- Closes a collet on the tool in a hand-changed chuck, and draws it out again.
- Datum: the shaft's end face, z into the shaft.
- Shaft: M9 × 0.5 thread, z 0 to 4.0; ground Ø9.192 pilot, z 5.1 to 9.3; a wider collar from there.
- Collet: 45° front cone, Ø5 at z −3.6 to Ø7 at −2.6. Behind its Ø7 head a Ø6.2 groove runs from z −2.1 to −0.6. The head can be squeezed by 0.2 mm a side.
- Tool shanks up to 4 mm pass through the front.
- Tightened to 2 N m with a spanner.
- Runs at 80,000 rpm in coolant.
- 1,500 a year.

At 80,000 rpm this is the widest turning part of the chuck, so centring and symmetry come first. A 9.2 mm bore behind the thread runs on the shaft's pilot with 0.008 mm play and centres the nut; the thread only pulls. The nut ends 1.6 mm short of the collar, but its thread would meet the pilot's front edge first, after 0.7 mm. The collet closes on its shank within about 0.05 mm, so the nut can always tighten.

Inside, a 45° cone from 5.4 to 7.4 mm pushes the collet. Behind it a 6.6 mm lip drops into the collet's groove. The 7 mm head clips past it, and the lip then draws the collet out.

Four flats, 11 mm across, take the spanner and stay in balance; they leave a 1 mm wall over the thread. The 12 mm rim runs at 50 m/s, which stresses it by only about 20 MPa.

It is turned from 420, threaded, milled and hardened, and the pilot bore is ground last.

CAD program (CadQuery, mm):

```python
"""Collet nut. Here z = 0 is its front face, which lies 4 mm ahead of the shaft's end face when tight."""

import cadquery as cq

RELIEF_W = 1.1
RELIEF_OVER = 0.2
EDGE = 0.3  # usual chamfer
ENTRY = 0.5  # lead-in of the lip, for the collet's head: its length, and on the diameter
NUT_D = 12
NUT_L = 11.7
NUT_TIP_D = 7.8
NUT_CONE_L = 3.3
NUT_BLEND = 1.5
NUT_FLATS, NUT_FLAT_AT, NUT_FLAT_W, NUT_BAND_D = 11, 6, 3.4, 11.7
NUT_MOUTH, NUT_LAND, NUT_ROOM_D, NUT_ROOM_L, NUT_PILOT_L = 5.4, 0.6, 7.4, 3, 3.3
LIP_D, LIP_AT = 6.6, 2.2  # the nut's lip lies in the collet's groove and draws it out of the taper
NOSE_THREAD = 9  # M9 x 0.5
PILOT_D = 9.2


def turned(*outline):
    """Revolves an outline of (diameter, z), closed along the axis."""
    points = [(0, outline[0][1]), *[(d / 2, z) for d, z in outline], (0, outline[-1][1])]
    return cq.Workplane("XZ").polyline(points).close().revolve(360, (0, 0, 0), (0, 1, 0))


NUT_SEAT = [(NUT_MOUTH, NUT_LAND), (NUT_ROOM_D, NUT_LAND + (NUT_ROOM_D - NUT_MOUTH) / 2)]
NUT_PILOT = [(PILOT_D, NUT_L - NUT_PILOT_L), (PILOT_D, NUT_L - EDGE), (PILOT_D + EDGE, NUT_L)]
NUT_LIP = [(LIP_D, LIP_AT), (LIP_D, NUT_ROOM_L - ENTRY), (LIP_D + ENTRY, NUT_ROOM_L)]
NUT_RELIEF = [
    (NOSE_THREAD + RELIEF_OVER, NUT_ROOM_L),
    (NOSE_THREAD + RELIEF_OVER, NUT_ROOM_L + RELIEF_W),
]
NUT_THREAD = [(NOSE_THREAD, NUT_ROOM_L + RELIEF_W), (NOSE_THREAD, NUT_L - NUT_PILOT_L)]

nut = turned((NUT_TIP_D, 0), (NUT_D, NUT_CONE_L), (NUT_D, NUT_L - EDGE), (NUT_D - 2 * EDGE, NUT_L))
nut = (
    nut.edges("%CIRCLE")
    .filter(lambda e: abs(e.Center().z - NUT_CONE_L) < 0.01)
    .fillet(NUT_BLEND)
)

# band with four flats
band = cq.Workplane("XY", origin=(0, 0, NUT_FLAT_AT - NUT_FLAT_W / 2))
nut = nut.cut(band.circle(NUT_D).circle(NUT_BAND_D / 2).extrude(NUT_FLAT_W))
nut = nut.cut(band.rect(2 * NUT_D, 2 * NUT_D).rect(NUT_FLATS, NUT_FLATS).extrude(NUT_FLAT_W))

nut = nut.cut(
    turned(
        (NUT_MOUTH, 0),
        *NUT_SEAT,
        (NUT_ROOM_D, LIP_AT),
        *NUT_LIP,
        *NUT_RELIEF,
        *NUT_THREAD,
        *NUT_PILOT,
    )
)

result = nut
```
